Each arm of a spraying quadcopter folds sideways by 130 degrees, and this is the fixed half of that joint, 800 a year. Take x outward along the arm from the hinge line and y to the side: the fixed tube, 33 mm inside and 35 outside, ends at x = -14 and has two 3.1 mm screw holes, above and below, at x = -29; the hinge is a 6 mm shoulder screw, upright at y = 25, with a 25 mm shoulder and a 1.6 mm washer; on it turns a 10 mm leaf between two 1 mm bush flanges. At 130 degrees the leaf's flat heel, 6.4 mm from the pin's axis, comes to rest on this half. When the arm is straight, the swinging half fills the side y > 0, and a sleeve with a 1:5 conical bore, 40 mm wide at x = 12 and narrowing outward, is drawn over both halves. A 12 mm cable sheath runs along the axis, and the rotor lifts with 147 N at x = 384, in spray and rain.

The joint carries 147 N x 384 mm = 56 N m when locked. I turn the spigot, bore and cone from 6061 bar, so that they are true to each other, and then mill the ears and the fold face.

Beyond the hinge line, apart from the ears' rounded ends, this half keeps only the side y < 0, as a tongue 29 mm long whose outside, from x = 12, is half of the cone. Before the sleeve takes over, that half ring, 40 mm outside and 29 inside, carries the moment at about 25 MPa.

Two ears reach out to the pin and leave a 12.05 mm gap. The leaf and flanges fill 12 mm, so the pin's nut can draw the ears in and set the drag. The gap's floor, at y = 18.6, is the stop for the leaf's heel, so its depth sets the fold's angle. The ears are 24 mm high overall, and the shoulder ends just inside the last one, so the nut clamps the ears and not the shoulder.

The spigot is 32.9 mm by 30 mm, to be bonded, with cross threads for two M3 screws. Its 26 mm bore passes the sheath.

CAD program (CadQuery, mm):

```python
"""Inner knuckle. The fixed half of the fold: a spigot for the tube, two ears, and a tongue that is one half of the cone."""

import cadquery as cq

TUBE_WALL = 1
BOND = 0.1
INNER_D = 35
FOLD_D, FOLD_BORE, FOLD_BACK, SPIGOT_L, TONGUE_L, FOLD_PLAY = 40, 29, 14, 30, 29, 0.1
INNER_BORE = 26
PIN_D = 6
PIN_Y = 25
KNUCKLE_R = 6
EAR_H = 24
EAR_FLOOR = 6.4
BUSH_FLANGE = 1
LEAF_H = 10
EAR_GAP = LEAF_H + 2 * BUSH_FLANGE + 0.05  # the pin's nut draws the ears onto the bushes' flanges, and so sets the drag
SLEEVE_X = 12
TAPER = 1 / 5
TUBE_SCREW_X = 15  # from the tube's end


def turned_x(points):
    """Revolves (x, radius) about x."""
    return cq.Workplane("XY").polyline(points).close().revolve(360, (0, 0, 0), (1, 0, 0))


def cone_r(x):
    """The radius of the fold's cone at that distance from the pin."""
    return (FOLD_D - TAPER * (x - SLEEVE_X)) / 2


r, bore, way, spigot, back = FOLD_D / 2, FOLD_BORE / 2, INNER_BORE / 2, (INNER_D - 2 * TUBE_WALL - BOND) / 2, -FOLD_BACK - SPIGOT_L

half = turned_x([(back, 0), (back, spigot - 0.6), (back + 0.6, spigot), (-FOLD_BACK, spigot), (-FOLD_BACK, r), (SLEEVE_X, r), (TONGUE_L, cone_r(TONGUE_L)), (TONGUE_L, 0)])
half = half.cut(
    cq.Workplane("XY", origin=(TONGUE_L - FOLD_PLAY, 0, 0)).box(1, FOLD_D + 2, FOLD_D + 2, centered=(False, True, True))
)
half = half.cut(
    cq.Workplane("XY", origin=(-FOLD_PLAY, 0, 0)).box(TONGUE_L + 1, FOLD_D, FOLD_D + 2, centered=(False, False, True))
)

section = cq.Workplane("YZ", origin=(-FOLD_BACK, 0, 0))
ears = (
    section.circle(r)
    .extrude(FOLD_BACK - FOLD_PLAY)
    .union(
        section.center((PIN_Y + KNUCKLE_R) / 2, 0)
        .rect(PIN_Y + KNUCKLE_R, EAR_H)
        .extrude(FOLD_BACK - FOLD_PLAY, combine=False)
    )
    .edges("|X")
    .edges("<Y")
    .fillet(4.2)
)
knuckle = (
    cq.Workplane("XY", origin=(0, 0, -EAR_H / 2))
    .center(-KNUCKLE_R / 2, PIN_Y)
    .slot2D(3 * KNUCKLE_R, 2 * KNUCKLE_R)
    .extrude(EAR_H)
)
half = half.union(ears).union(knuckle)

half = half.cut(
    cq.Workplane("XY")
    .polyline([(-FOLD_BACK, PIN_Y - 3), (-FOLD_BACK + 9, PIN_Y + KNUCKLE_R), (-FOLD_BACK, PIN_Y + KNUCKLE_R)])
    .close()
    .extrude(EAR_H, both=True)
)
half = half.cut(
    cq.Workplane("XY", origin=(0, PIN_Y - EAR_FLOOR, 0))
    .box(3 * FOLD_BACK, 3 * KNUCKLE_R, EAR_GAP, centered=(True, False, True))
)
half = half.cut(
    turned_x([(back, 0), (TONGUE_L, 0), (TONGUE_L, bore), (6 - FOLD_BACK, bore), (2 - FOLD_BACK, way), (back + 1, way), (back, way + 1)])
)
half = half.cut(cq.Workplane("XY").center(0, PIN_Y).circle(PIN_D / 2).extrude(FOLD_D, both=True))
half = half.cut(cq.Workplane("XY").center(-FOLD_BACK - TUBE_SCREW_X, 0).circle(1.5).extrude(FOLD_D, both=True))

result = half
```
